A reception robot's touch screen hangs in front of an upright steel column. One part on each side of the column joins the two and stiffens the column's foot.

Heights are from the floor; depths from the column's axis, forward negative.
- Column: 40 × 40 tube, from 625 to 1,222 high.
- It stands on a cross beam 60 deep, whose top is at 625.
- Two crossbars, 40 high and 200 apart, carry the screen. Their backs lie on the line from (−137, 857) to (−79, 1,090), leaning back 14°.
- An electrics plate lies on the column's back from 666 to 810 high and must sit flat.
- Load on the pair: an 11 kg screen, and a push of 111 N at 1,300 high.
- All joints are to steel. Indoors, 300 a year.

All the neighbours are steel and stay together for life, so this is a flat 3 mm S235 web, laser-cut and welded on. It needs no bends: it stands on edge to the load.

The front edge follows the crossbars' line for its full 240 mm, so both bars get a weld over their whole height. At the foot the web spreads to 52 mm, wider than the column but still on the 60 mm beam. The push makes 111 × 0.675 = 75 N m there, and the wider foot spreads it across the beam. Behind, the edge draws in from 26 to 10 mm by 730 high. It is already inside the column's back face at 666, so the electrics plate lies flat.

A four-sided window with 8 mm corners takes out the lightly loaded middle. It leaves at least 22 mm along the outer edges, and a 12 mm strip in front of the column.

CAD program (build123d, mm):

```python
"""Cheek. Lies on the column's side, x to the back and y up: gusset at the foot, arms for the crossbars."""

from build123d import *

TUBE = 25
LEG_TOP = 600
COLUMN_Z = LEG_TOP + TUBE
CHEEK_T, CROSSBAR, CROSSBAR_RISE = 3, (230, 40, 8), 6
SCREEN_Y, SCREEN_Z, SCREEN_LEAN = -200, 990, 14
SCREEN_T = 45
VESA = 100
POST_L = 40
CROSSBAR_Z = -SCREEN_T - POST_L
ON_SCREEN = Location((0, SCREEN_Y, SCREEN_Z), (90 - SCREEN_LEAN, 0, 0))

behind = lambda y: tuple((ON_SCREEN * Pos(0, y, CROSSBAR_Z - CROSSBAR[2])).position)[1:]
reach = VESA + CROSSBAR[1] / 2
with BuildPart() as cheek:
    with BuildSketch():
        Polygon((-26, COLUMN_Z), (26, COLUMN_Z), (10, 730), (10, 1130), (-20, 1130), behind(CROSSBAR_RISE + reach), behind(CROSSBAR_RISE - reach), (-26, 730), align=None)
        with BuildSketch(mode=Mode.SUBTRACT) as window:
            Polygon((-32, 780), (-32, 1075), (-66, 1050), (-108, 870), align=None)
            fillet(window.vertices(), 8)
    extrude(amount=CHEEK_T)

result = cheek.part
```
